One side of a welding robot's forearm has a belt drive, close to the arc, that needs closing in. x is from the elbow axis, z from the forearm's axis, depth outwards from the forearm's milled rim.
- The rim runs from x 279 to 712. It is rounded to radius 57 about the wrist axis at x 655, z 0, curves along both sides, and lies between z 11 and 110 at the elbow end.
- M4 threads in the rim's bosses at (292, 25), (292, 78), (394, 24.5), (470, 84), (600, −21) and (600, 50).
- Motor pulley at (421, 63), radius 18: it stands out 12.5, and its end plate 16.5. Second pulley at (655, 0): 15.5 with its end plate.
- The forearm reaches into frames, so keep this shallow and smooth. Knocks and hot spatter are normal.
- 200 a year; it comes off for belt service.

Hot spatter speaks against plastic, and the curved outline against folded sheet. A sand casting in A356 follows the rim at a pattern cost that 200 a year can bear. Only the rim is faced and the screw holes are machined; then it is painted.

The depth comes from the motor pulley's end plate at 16.5. With 3 mm of air the inside lies at 19.5, and a wall of 3.5 makes it 23 deep in all.

From the rim the side rises 6, steps in by a 3 mm ledge and slopes to a flat crown with rounded edges, so nothing catches when the forearm enters a frame. All the slopes also let the pattern out of the sand.

Six bosses of about 13 mm carry the M4 screws. Each runs out into the side wall, so it is fed by it and doesn't stand alone. The heads are sunk 7 deep in counterbores of 8, out of the way of knocks.

The part in CadQuery (millimetres):

```python
"""Near cover. x and z are those of the brief; the rim lies on y = 0, and depth runs towards -y."""

import math
import cadquery as cq


def polar(r, angle, at=(0, 0)):
    return at[0] + r * math.cos(math.radians(angle)), at[1] + r * math.sin(math.radians(angle))


# An outline is a list of circles (u, v, r) that a band runs round anticlockwise; r is negative where it is hollow.
FOREARM_L = 655
DRAFT = 2.5  # degrees that the bosses lean by
CLEARANCE = 4.5
COVER_EDGE = [(291, 23, 12), (425, -189, -200), (600, -62, -25), (FOREARM_L, 0, 57), (635, 80, -25), (375, -270, 380), (311, 94, 16), (293, 78, 14)]
COVER_CROWN = 9
COVER_H, COVER_WALL, COVER_LEDGE = 23, 3.5, (6, 3)  # the ledge round the crown: height, width
COVER_BOLTS = [(292, 25), (292, 78), (394, 24.5), (470, 84), (600, -21), (600, 50)]
COVER_BOSSES = [(p, polar(12, angle, p)) for p, angle in zip(COVER_BOLTS, (225, 180, 270, 75, 253, 75))]  # each runs out to the wall
COVER_SINK = 7


def band(circles):
    """The band runs straight from each circle to the next. This gives its arc round each: start, middle, end, and the angle that it turns."""
    runs = [math.degrees(math.atan2(b[1] - a[1], b[0] - a[0]) + math.asin((a[2] - b[2]) / math.dist(a[:2], b[:2]))) for a, b in zip(circles, circles[1:] + circles[:1])]
    turns = [(runs[k] - runs[k - 1]) % 360 if circle[2] > 0 else -((runs[k - 1] - runs[k]) % 360) for k, circle in enumerate(circles)]
    return [(*[polar(circle[2], runs[k - 1] + turns[k] * t - 90, circle) for t in (0, 0.5, 1)], turns[k]) for k, circle in enumerate(circles)]


def contour(circles, inset, depth):
    arcs = band([(u, v, r - inset) for u, v, r in circles])
    outline = cq.Workplane("XZ", origin=(0, -depth, 0)).moveTo(*arcs[0][0])
    for arc, after in zip(arcs, arcs[1:] + arcs[:1]):
        outline = outline.threePointArc(arc[1], arc[2]).lineTo(*after[0])
    return outline.close().val()


def layered(*layers):
    """A body through layers (depth, outline, inset), straight from each to the next."""
    return cq.Workplane(obj=cq.Solid.makeLoft([contour(circles, inset, depth) for depth, circles, inset in layers], True))


def within(circles, wall, least=4):
    """The outline that lies one wall inside another, with corners no sharper than least."""
    inner = []
    for (u, v, r), (_, middle, _, turn) in zip(circles, band(circles)):
        back = max(least - r + wall, 0) / math.cos(math.radians(turn / 2)) / r if r > 0 else 0
        inner.append((u + (u - middle[0]) * back, v + (v - middle[1]) * back, max(r - wall, least) if r > 0 else r - wall))
    return inner


high, wide = COVER_LEDGE

cover = layered(
    (-2, COVER_EDGE, -0.3),
    (high, COVER_EDGE, 0.1),
    (high + 1, COVER_EDGE, wide),
    (COVER_H, within(COVER_EDGE, COVER_CROWN, 6), 0),
).faces("<Y").edges().fillet(4)

hollow = layered(
    (-3, COVER_EDGE, COVER_WALL),
    (2, COVER_EDGE, COVER_WALL + 0.4),
    (high - 1, COVER_EDGE, COVER_WALL + wide - 0.4),
    (COVER_H - COVER_WALL, within(COVER_EDGE, COVER_CROWN + 2.5), 0),
).faces("<Y").edges().fillet(2)

for p, wall in COVER_BOSSES:
    boss = [(*p, 6.5), (*wall, 7)]
    hollow = hollow.cut(layered((COVER_H, boss, 0), (-4, boss, (COVER_H + 4) * math.tan(math.radians(DRAFT)))))

# rim
rim = cq.Workplane("XY").box(720 - 272, 2.5, 116 + 64, centered=False).translate((272, 0, -64))
cover = cover.cut(hollow).cut(rim)

# screws
result = (
    cover.copyWorkplane(cq.Workplane("XZ", origin=(0, -COVER_H, 0)))
    .pushPoints(COVER_BOLTS)
    .cboreHole(CLEARANCE, 8, COVER_SINK)
)
```
